Body of a two-jaw gripper, bolted to a turning shaft. Datum: underside z 0, axis x = y = 0, jaws travel along x.

- Length along x: 64.
- Shaft: M6 low-head screws at (0, ±20.5); Ø3 dowels at (16, −12), (−16, 12).
- Two roller rails, 8 wide, 9 high, 62.8 long, inner faces 12 apart, tops at z 29. M2.5 screws at x ±6.5, ±19.5, y ±10.9. The rear one (+y) needs adjusting at z 24.
- Jaws 11 wide, down to z 6.5, reaching x ±25.5 when open. Above z 20 their tails run out at the ends.
- A wedge 33 × 8 rises through the underside.
- End covers 0.5 thick, 27.8 wide, from z 4.3; M2.5 screws at y ±11, z 17.5.
- Rollers push the rails apart with up to 1,180 N.
- Low inertia; 500 a year.

The rails' thrust is the hard part: it bends the side walls outward, and the fingertips magnify any give.

So the jaw channel is a pocket of 55 × 12, not a slot from end to end. At each end a bridge 4 mm thick is left behind the cover, rising to z 17.5, under the jaws' tails. The bridges tie the walls together; I estimate 94 MPa in them at worst, to be tested, which 6061-T6 carries. It is milled from bar and hard anodised.

The rail seat is 0.2 mm wider at the rear, and four M3 set screws there push the rail on to the rollers. A window of 36 × 9 lets the wedge through the floor.

To save inertia, the plan is a 64 × 35 bar merged with a Ø56 round, and both flanks slope at 30°. The M6 heads lie in pockets with floors at z 7. One dowel has a hole, the other a slot of 3.6 mm, which takes up scatter in their distance.

CAD program (CadQuery, mm):

```python
"""Head."""

from math import atan2, degrees, radians, tan
import cadquery as cq


class Drilling:
    """A drilled hole; depths count from its mouth."""

    def __init__(self, d, depth, tap=0, ream=0, length=0, seat=(), mouth=0):
        self.d = d
        self.depth = depth
        self.tap = tap
        self.ream = ream
        self.length = length  # of the thread or the reamed part
        self.seat = seat  # counterbore: diameter, depth
        self.mouth = mouth  # chamfer


RUN = 0.04
BREAK = 0.3
DOWEL_D = 3
DOWEL_HOLE = Drilling(2.8, 4.8, ream=DOWEL_D + RUN / 2, length=4.2, mouth=BREAK)  # the dowel slips in
DOWEL_SLOT_L = 3.6  # for the second dowel of a pair: it points at the first, and takes up the scatter of their distance
SIDE = 64
HALF = SIDE / 2
HEAD_L = 29


def pair(x, y):
    return [(x, y), (-x, y)]


def level(points, z):
    return [(x, y, z) for x, y in points]


HEAD_D, HEAD_T, HEAD_EDGE, HEAD_BLEND_R = 56, 35, 1.5, 10
SLOPE, SLOPE_FROM = 30, 9.6
HEAD_SCREW_Y, POCKET_W, POCKET_FLOOR, POCKET_MOUTH_Y, POCKET_BLEND_R = 20.5, 11, 7, 27, 1.5
HEAD_SCREWS = [(0, HEAD_SCREW_Y), (0, -HEAD_SCREW_Y)]
HEAD_HOLE = Drilling(6.6, POCKET_FLOOR + 1)
HEAD_DOWELS = [(16, -12), (-16, 12)]
CHANNEL_L, CHANNEL_W, CHANNEL_R, CHANNEL_FLOOR = 55, 12, 3.5, 6
BRIDGE_TOP, BRIDGE_ROOT_R = 17.5, 2  # at each end of the channel, under the jaw's tail, a bridge ties the walls against the rollers' thrust
WINDOW_L, WINDOW_W, WINDOW_R = 36, 9, 2.5
COVER_T = 0.5
COVER_FROM = 4
COVER_R = 3.5
COVER_SCREW_Y = 11
COVER_SCREW_Z = 17.5
SMALL_THREAD = Drilling(2.05, 8, tap=2.5, length=6.5, mouth=0.15)
GUIDE_Z = 24
RAIL_W = 8
RAIL_H = 9
RAIL_SEAT_Z, RAIL_SEAT_W = HEAD_L - RAIL_H, CHANNEL_W + 2 * RAIL_W
RAIL_SET = 0.2  # room behind the rear rail, which set screws push on to the rollers
PRELOAD_MOUTHS = level(pair(9.5, 22) + pair(19, 22), GUIDE_Z)
PRELOAD_THREAD = Drilling(2.5, 10.5, tap=3, length=9.2, seat=(4, 3.6))
RAIL_SCREWS_X, RAIL_SCREW_Y = (-19.5, -6.5, 6.5, 19.5), 10.9
X, Y, Z = cq.Vector(1, 0, 0), cq.Vector(0, 1, 0), cq.Vector(0, 0, 1)
ON_BASE = (True, True, False)


def land(d, start, end, first=0, last=0):
    """A diameter between two stations; chamfers are positive on a shaft and negative in a bore."""
    return ([(d - 2 * first, start)] if first else []) + [(d, start + abs(first)), (d, end - abs(last))] + ([(d - 2 * last, end)] if last else [])


def drill(body, hole, way, mouths):
    """Cuts a Drilling at each mouth."""
    steps = [hole.seat] if hole.seat else []
    steps += [(hole.tap or hole.ream, hole.length)] if hole.length else []
    line, start = [], 0
    for d, end in steps + [(hole.d, hole.depth)]:
        line += land(d, start, end, 0 if line else -hole.mouth)
        start = end
    tool = (
        cq.Workplane("XZ")
        .polyline([(0, 0), *((d / 2, z) for d, z in line), (0, hole.depth + 0.3 * hole.d)])
        .close()
        .revolve(360, (0, 0, 0), (0, 1, 0))
        .val()
    )
    for mouth in mouths:
        body = body.cut(cq.Workplane(obj=tool.moved(cq.Plane(mouth, normal=way).location)))
    return body


def dowel_slot(first, second):
    angle = degrees(atan2(second[1] - first[1], second[0] - first[0]))
    return (
        cq.Workplane("XY")
        .center(*second)
        .slot2D(DOWEL_SLOT_L, DOWEL_HOLE.ream, angle)
        .extrude(DOWEL_HOLE.depth)
    )


def head_blank():
    return (
        cq.Workplane("XY")
        .box(SIDE, HEAD_T, HEAD_L, centered=ON_BASE)
        .edges("|Z")
        .chamfer(HEAD_EDGE)
        .union(cq.Workplane("XY").circle(HEAD_D / 2).extrude(HEAD_L))
        .edges("|Z")
        .filter(lambda e: abs(e.Center().x) < HEAD_D / 2)
        .fillet(HEAD_BLEND_R)
        .faces("<Z")
        .edges()
        .chamfer(BREAK)
    )


def pocket():
    """A head screw's pocket, open toward +Y, where it blends into the head's round."""
    half, r = POCKET_W / 2, POCKET_BLEND_R
    return (
        cq.Workplane("XY", origin=(0, 0, POCKET_FLOOR))
        .moveTo(half, HEAD_SCREW_Y)
        .lineTo(half, POCKET_MOUTH_Y - r)
        .tangentArcPoint((r, r))
        .lineTo(3 * half, POCKET_MOUTH_Y)
        .lineTo(3 * half, POCKET_MOUTH_Y + 1.2 * POCKET_W)
        .lineTo(-3 * half, POCKET_MOUTH_Y + 1.2 * POCKET_W)
        .lineTo(-3 * half, POCKET_MOUTH_Y)
        .lineTo(-half - r, POCKET_MOUTH_Y)
        .tangentArcPoint((r, -r))
        .lineTo(-half, HEAD_SCREW_Y)
        .threePointArc((0, HEAD_SCREW_Y - half), (half, HEAD_SCREW_Y))
        .close()
        .extrude(HEAD_L)
    )


def cover_recess():
    """An end cover's recess, open at the top."""
    return (
        cq.Workplane("XY", origin=(HALF, 0, COVER_FROM))
        .box(2 * COVER_T, RAIL_SEAT_W + 2 * RAIL_SET, HEAD_L, centered=ON_BASE)
        .edges("|X and <Z")
        .fillet(COVER_R)
    )


drop = (HEAD_L - SLOPE_FROM) * tan(radians(SLOPE))
slope = (
    cq.Workplane("YZ")
    .transformed(offset=(HEAD_D / 2 - drop, HEAD_L, 0), rotate=(0, 0, SLOPE))
    .rect(HEAD_L, SIDE, centered=(False, True))
    .extrude(SIDE, both=True)
)
head = head_blank().cut(slope).cut(slope.mirror("XZ"))

for turn in (0, 180):
    head = head.cut(pocket().rotate((0, 0, 0), (0, 0, 1), turn))
    head = head.cut(cover_recess().rotate((0, 0, 0), (0, 0, 1), turn))

rail_seat = cq.Workplane("XY", origin=(0, RAIL_SET / 2, RAIL_SEAT_Z)).box(
    SIDE, RAIL_SEAT_W + RAIL_SET, HEAD_L, centered=ON_BASE
)
over_bridges = (
    cq.Workplane("XY", origin=(0, 0, BRIDGE_TOP))
    .box(SIDE, CHANNEL_W, HEAD_L, centered=ON_BASE)
    .edges("|X and <Z")
    .fillet(BRIDGE_ROOT_R)
)
channel = (
    cq.Workplane("XY", origin=(0, 0, CHANNEL_FLOOR))
    .box(CHANNEL_L, CHANNEL_W, HEAD_L, centered=ON_BASE)
    .edges("|Z")
    .fillet(CHANNEL_R)
)
head = head.cut(rail_seat).cut(over_bridges).cut(channel)

for width, y, mouth in ((CHANNEL_W, 0, RAIL_SEAT_Z), (RAIL_SEAT_W + RAIL_SET, RAIL_SET / 2, HEAD_L)):
    head = head.cut(
        cq.Workplane("YZ")
        .center(y, 0)
        .polyline(pair(width / 2 + 2 * BREAK, mouth + BREAK) + pair(-width / 2, mouth - BREAK))
        .close()
        .extrude(HALF, both=True)
    )

window = (
    cq.Workplane("XY")
    .box(WINDOW_L, WINDOW_W, CHANNEL_FLOOR, centered=ON_BASE)
    .edges("|Z")
    .fillet(WINDOW_R)
)
head = head.cut(window)

head = drill(head, HEAD_HOLE, -Z, level(HEAD_SCREWS, POCKET_FLOOR))
head = drill(head, DOWEL_HOLE, Z, level(HEAD_DOWELS[:1], 0))
slot_x, slot_y = HEAD_DOWELS[1]
head = (
    head.cut(dowel_slot(*HEAD_DOWELS))
    .faces("<Z")
    .edges(
        cq.selectors.BoxSelector(
            (slot_x - DOWEL_D, slot_y - DOWEL_D, -0.1),
            (slot_x + DOWEL_D, slot_y + DOWEL_D, 0.1),
        )
    )
    .chamfer(DOWEL_HOLE.mouth)
)
head = drill(head, PRELOAD_THREAD, -Y, PRELOAD_MOUTHS)
for side in (1, -1):
    head = drill(head, SMALL_THREAD, -Z, [(x, side * RAIL_SCREW_Y, RAIL_SEAT_Z) for x in RAIL_SCREWS_X])
    head = drill(head, SMALL_THREAD, X * -side, [(side * (HALF - COVER_T), y, COVER_SCREW_Z) for y in (COVER_SCREW_Y, -COVER_SCREW_Y)])

result = head
```
